- Moving half of the folding joint at the root of a drone arm.
- Datum: the arm's axis, x outward from the joint's root, y toward the pivot.
- Carries a carbon tube, 40 mm outside, starting at x 6; glued, with one 4 mm blind rivet as a backup.
- Pivot: 8 mm screw at x 0, y 30, square to both axes. It runs in two flanged bushes, 10 mm outside, 7 mm barrel, flange 15 x 1. The fixed cheeks are 41.2 mm apart there, each leaning in by 1° toward the arm's axis.
- The fixed half cradles the tube's other side (y below 0) and ends at x 74. It carries half an M48 x 3 thread from x 46. A hand-turned sleeve must screw over both halves.
- Full thrust puts 154 N m into the closed joint.
- Dust, spray; 18,000 a year.

An eye, a half shell and a half thread in one piece suit die casting in A380, with cuts only where it fits something.

The half shell is cast with a 40.1 mm bore, which leaves 0.05 mm all round for glue, and is 48 mm outside. It reaches x 74, like the fixed half, so the two together make a full ring of thread, 28 mm long, for the sleeve. About 2 mm of metal remains under the thread. A 4.1 mm hole at x 15 takes the rivet.

Two eyes rise to the pivot, with a gap between them that saves metal and keeps the walls even. They are milled to 38.6 mm overall. With both bush flanges that makes 40.6, so the arm swings with 0.3 mm a side between the cheeks at the pivot, and 0.2 at the flanges' edge nearest the arm, where the cheeks are 41.0 apart. Each eye is about 7.7 mm thick at the pivot, enough for the bush's full barrel.

The 10 mm seats are reamed in line in one pass, and the half thread is cut on a lathe. For that the lug is held by its seats and the thread started at a set angle and distance from them, as on the fixed half, so that the groove runs on from one half to the other; otherwise the sleeve won't screw on. The seats, the milled faces, the thread, the bore and the faces that close on the fixed half are masked and stay bare: a coat of 0.06 to 0.1 mm would more than fill the 0.05 mm left for glue, and would hold the ring of thread open. Powder coat covers the rest.

The part in CadQuery (millimetres):

```python
"""Root lug."""

import math
import cadquery as cq

DRAFT = 1
RIVET_HOLE = 4.1
TUBE_D = 40
TUBE_START = 6
PIVOT = (0, 30)
BUSH_D = 10
SPIGOT_CHEEK = 22
SPIGOT_END = 74
LOCK_D = 48
LUG_HALF, LUG_GAP, LUG_R, LUG_FOOT, LUG_RIVET, GLUE_LINE = 19.3, 21, 9.5, 8, 15, 0.05
STOCK = 0.5  # machining stock on castings


def slope(height, angle=DRAFT):
    return abs(height) * math.tan(math.radians(angle))


def lug_casting():
    cheek = LUG_HALF + STOCK
    eye = cq.Workplane("XY").center(*PIVOT).circle(LUG_R).extrude(cheek, both=True)
    lug = (
        cq.Workplane("XY")
        .polyline([
            (-LUG_R - 1, 0),
            (SPIGOT_CHEEK + 2, 0),
            (SPIGOT_CHEEK + 1, 14),
            (SPIGOT_CHEEK - 1, 24),
            (6, PIVOT[1] + 7),
            (-LUG_R, PIVOT[1] + 0.3),
        ])
        .close()
        .extrude(cheek, both=True)
        .union(eye)
    )

    gap = (
        cq.Workplane("YZ", origin=(-20, 0, 0))
        .polyline([
            (0, -LUG_GAP / 2),
            (50, -LUG_GAP / 2 - slope(50, 2)),
            (50, LUG_GAP / 2 + slope(50, 2)),
            (0, LUG_GAP / 2),
        ])
        .close()
        .extrude(50)
    )
    below_foot = cq.Workplane("XY").box(80, LUG_FOOT + 10, 60).translate((0, (LUG_FOOT - 10) / 2, 0))
    lug = lug.cut(gap).cut(below_foot)

    shell = cq.Workplane("YZ", origin=(TUBE_START, 0, 0)).circle(LOCK_D / 2).extrude(SPIGOT_END)
    shell_side = (
        cq.Workplane("XY")
        .polyline([
            (TUBE_START + 1, LUG_FOOT),
            (SPIGOT_CHEEK + 0.5, LUG_FOOT),
            (SPIGOT_CHEEK + 1, 0),
            (SPIGOT_END, 0),
            (SPIGOT_END - slope(30), 30),
            (TUBE_START + 2, 30),
        ])
        .close()
        .extrude(30, both=True)
    )
    lug = lug.union(shell.intersect(shell_side))

    tube = cq.Workplane("YZ", origin=(-20, 0, 0)).circle(TUBE_D / 2 + GLUE_LINE).extrude(120)
    rivet = cq.Workplane("XZ", origin=(LUG_RIVET, 0, 0)).circle(RIVET_HOLE / 2).extrude(-30)
    return lug.cut(tube).cut(rivet)


lug = lug_casting()
for z in (LUG_HALF, -30):
    facing = cq.Workplane("XY").box(SPIGOT_CHEEK + 1.5 + 20, 55, 30 - LUG_HALF, centered=False)
    lug = lug.cut(facing.translate((-20, -5, z)))

bush = cq.Workplane("XY", origin=(*PIVOT, LUG_HALF)).circle(BUSH_D / 2).extrude(-(2 * LUG_HALF + 3))
lug = lug.cut(bush)

result = lug
```
